This is the right side member of a sliding frame. It joins a cast tower to the frame's front plate and carries a scale.

Datum: the middle of two dowels on the tower's side face.

- Dowels: 8 mm, standing out 7 mm, 17 mm above and below the datum.
- Tower screws: four M6, at 14 mm forward and back and 14 mm up and down. The face reaches 23 mm back.
- Front plate: 16 mm thick and 50 mm high, flush with the tower's side. Two M6 threads lie 432 mm forward, 17 mm up and down.
- Scale: a glued strip, 18 × 404 × 0.8 mm, on the outer face.
- A pointer passes 26 mm above the datum and hangs down 12 mm outside the tower's face.
- Load: 70 N up or down at the front screws in a jam.
- 300 a year.

The pointer leaves 12 mm for bar and scale together. A 10 mm bar with the 0.8 mm strip keeps 1.2 mm of air. At 50 mm high, the bar matches the front plate and passes 1 mm under the pointer.

Sawn 6061-T6 flat bar already has this section, so only the ends and holes need machining. The bar is 465 mm long, from 25 mm behind the datum to the front plate's outer face.

The jam bends it by 70 × 0.432 = 30 N m at the tower. Through the dowel seats the section still has about 2,750 mm³, so the stress is 11 MPa. Stiffness matters more for a frame that guides a slide: the front end moves about 0.26 mm.

The dowel seats are blind, 7.5 mm deep for 7 mm of pin, which leaves the outer face closed. They are 8.03 mm wide, so the bar can be put on and taken off. The screw holes are 6.6 mm, because the dowels do the locating.

CAD program (CadQuery, mm):

```python
"""Scale bar.

The origin is in the middle of the bar's rear end, 25 mm behind the datum and 5 mm outside the tower's face.
x runs outward, y to the back and z up.
"""

import cadquery as cq

CLEAR = {3: 3.4, 4: 4.5, 5: 5.5, 6: 6.6, 8: 9, 10: 11, 16: 17}
LEAD_IN = 0.5  # at the mouth of each fit

FRAME_BACK = -95
FRAME_H = 50
FRAME_FRONT = -560
BAR_T = 10
TOWER_Y = -120
BAR_SCREWS_REAR = [(TOWER_Y + y, z) for y in (-14, 14) for z in (-14, 14)]
BAR_DOWELS, DOWEL_D, DOWEL_L, DOWEL_IN = [(TOWER_Y, z) for z in (-17, 17)], 8, 20, 13  # m6, in H7 seats of the tower
END_T = 16
BAR_SCREWS_FRONT = [(FRAME_FRONT + END_T / 2, z) for z in (-17, 17)]
BAR_SCREWS = BAR_SCREWS_REAR + BAR_SCREWS_FRONT

bar = cq.Workplane("XY", origin=(0, FRAME_FRONT - FRAME_BACK, 0)).box(
    BAR_T, FRAME_BACK - FRAME_FRONT, FRAME_H, centered=(True, False, True)
)

# From the inner face of the bar; the dowels' seats are blind.
inner_face = cq.Plane(origin=(-BAR_T / 2, -FRAME_BACK, 0), xDir=(0, 1, 0), normal=(1, 0, 0))
dowels = (
    cq.Workplane(inner_face)
    .pushPoints(BAR_DOWELS)
    .circle((DOWEL_D + 0.03) / 2)
    .extrude(DOWEL_L - DOWEL_IN + 0.5)
)
screws = cq.Workplane(inner_face).pushPoints(BAR_SCREWS).circle(CLEAR[6] / 2).extrude(BAR_T)

bar = bar.cut(dowels).faces("<X").edges("%CIRCLE").chamfer(LEAD_IN)
bar = bar.cut(screws)

result = bar
```
